- People draw a 22 kg battery cartridge out of a UPS by this part, with bare fingers and up to 250 N straight outward.
- Datum, mm: centre of four 3.4 holes in the cartridge's front wall, 90.5 apart across and 15.2 in height, for 3.2 rivets.
- Behind it the wall has a recess 4.8 deep, its floor 66 x 44, centred within 3 of the datum. Fingers need at least 15 of depth in all.
- A door closes 40 in front of the wall; leads also pass there, so stay within 18.
- The case's left edge is 52 from the datum. On the right, a plate begins at 47 across, but only above 12.6 in height.
- Dry indoor air. 30,000 a year.

Pull and finger room settle this strap. Its outer face stands 14 mm off the wall, which with the recess leaves 16.5 mm behind 2.28 mm of steel. Between the legs there is about 58 mm, for three fingers.

As a beam pinned at the rivets, with the pull spread over 50 mm, it carries 125 N x (45.25 - 12.5) mm = 4.1 N·m. A section of 21 x 2.28 mm has 18.2 mm³, so the stress is 225 MPa. S355 yields at 355; at half the thickness the stress would be four times as high.

The legs slope at 65° and are bent to an inside radius of 1.5 thicknesses, which suits the stronger steel. Each foot is 11 x 24 mm with chamfered corners and takes two rivets. Its top, 12 mm above the middle, passes under the neighbouring plate.

It is stamped in a progressive die, tumbled so that no edge cuts the fingers, then zinc-plated.

CAD program (OpenSCAD, mm):

```openscad
// Handle. Its feet lie on y = 0.

$fn = 96;

HANDLE_T = 2.28;
HANDLE_L = 100.5;
HANDLE_OUT = 14;
STRAP_L = 71;
STRAP_W = 21;
LEG_ANGLE = 65;
FOOT = [11, 24];
FOOT_CHAMFER = 2;
HANDLE_PITCH = [90.5, 15.2];
RIVET_HOLE = 3.4;

t = HANDLE_T;
heel = STRAP_L / 2;
knee = heel - (HANDLE_OUT - t) / tan(LEG_ANGLE);
between = HANDLE_L - FOOT[0];
shift = t / 2 * tan(LEG_ANGLE / 2);  // from a centre line corner to the sheet's corners, along x

// Area under the sheet's upper face, with rounded bends.
// Its sides and bottom lie well outside the outline.
module under_face() {
    offset(r = 2.5 * t) offset(delta = -2.5 * t)
        offset(r = -1.5 * t) offset(delta = 1.5 * t)
            polygon([
                [-HANDLE_L, 0],
                [-heel + shift, 0],
                [-knee + shift, t - HANDLE_OUT],
                [knee - shift, t - HANDLE_OUT],
                [heel - shift, 0],
                [HANDLE_L, 0],
                [HANDLE_L, -3 * HANDLE_OUT],
                [-HANDLE_L, -3 * HANDLE_OUT],
            ]);
}

// Bent sheet, longer and wider than the handle
module sheet() {
    linear_extrude(2 * FOOT[1], center = true)
        difference() {
            under_face();
            offset(delta = -t) under_face();
        }
}

module foot() {
    hull() {
        square([FOOT[0] - 2 * FOOT_CHAMFER, FOOT[1]], center = true);
        square([FOOT[0], FOOT[1] - 2 * FOOT_CHAMFER], center = true);
    }
}

// Outline seen from the front
module outline() {
    difference() {
        union() {
            for (x = [-1, 1])
                translate([x * between / 2, 0]) foot();
            square([between, STRAP_W], center = true);
        }
        // Rivet holes
        for (x = [-1, 1], y = [-1, 1])
            translate([x * HANDLE_PITCH[0] / 2, y * HANDLE_PITCH[1] / 2])
                circle(d = RIVET_HOLE);
    }
}

intersection() {
    sheet();
    rotate([90, 0, 0])
        linear_extrude(4 * HANDLE_OUT, center = true)
            outline();
}
```
